A motor's magnet track needs a smooth skin, so that steel dust can be lifted off and the brittle magnets are not chipped.

Datum: centre of the magnets' top faces, x across, z up.
- Twelve magnets, each 45 mm wide (x), 16 mm long and 6 mm thick, stand at 18 mm pitch with their tops level. The skin is fixed to them.
- They sit on a plate 215.6 mm long. The next plate begins 0.4 mm further on.
- Motor teeth pass at z = 1.1 mm. At least 0.7 mm of free air must remain under them.
- Screw heads begin at x = ±24.7 mm and reach up to z = −1.5 mm.
- A spacer sheet lies beside the magnets with its top at z = −4.5 mm.
- The skin must not divert the magnets' field. It is wiped with isopropanol.
- 2,000 a year.

The air gap decides the thickness. Of the 1.1 mm over the magnets, 0.7 mm must stay free, so at most 0.4 mm is left. I take 0.3 mm sheet, which leaves 0.8 mm. Stainless 304 is practically non-magnetic, so it does not short the field between neighbouring poles, and it stands the solvent.

The sheet is laser-cut and bent into a shallow channel. Its legs reach 3.5 mm down the magnets' sides, protect their upper edges and locate the cover across the track. The inside width is 46.3 mm, 0.65 mm clear of the magnets on each side, which also leaves room for the 0.3 mm inside bend radius. The outer faces at x = ±23.45 mm stay 1.3 mm from the screw heads, and the legs end 1 mm above the spacer sheet. Each cover is 215.6 mm long, the same as its plate, so neighbours do not touch. It is bonded to the magnet tops.

CAD program (build123d, mm):

```python
"""Track cover."""

from build123d import *

POLE = 18
POLES = 12
TRACK_L = POLE * POLES - 0.4
FOIL, FOIL_X, FOIL_LEG = 0.3, 23.3, 3.5
FOIL_PATH = [(-FOIL_X, -FOIL_LEG), (-FOIL_X, FOIL / 2), (FOIL_X, FOIL / 2), (FOIL_X, -FOIL_LEG)]


def bent_section(path, t):
    """A sheet bent square along its middle line, with an inside radius of one thickness."""
    points = [Vector(p) for p in path]
    with BuildSketch() as section:
        with BuildLine():
            start = points[0]
            for before, corner, after in zip(points, points[1:], points[2:]):
                leg = Line(start, corner + 1.5 * t * (before - corner).normalized())
                start = TangentArc(leg @ 1, corner + 1.5 * t * (after - corner).normalized(), tangent=leg % 1) @ 1
            Line(start, points[-1])
        trace(line_width=t)
    return section.sketch


with BuildPart() as cover:
    with BuildSketch(Plane.XZ):
        add(bent_section(FOIL_PATH, FOIL))
    extrude(amount=TRACK_L / 2, both=True)

result = cover.part
```
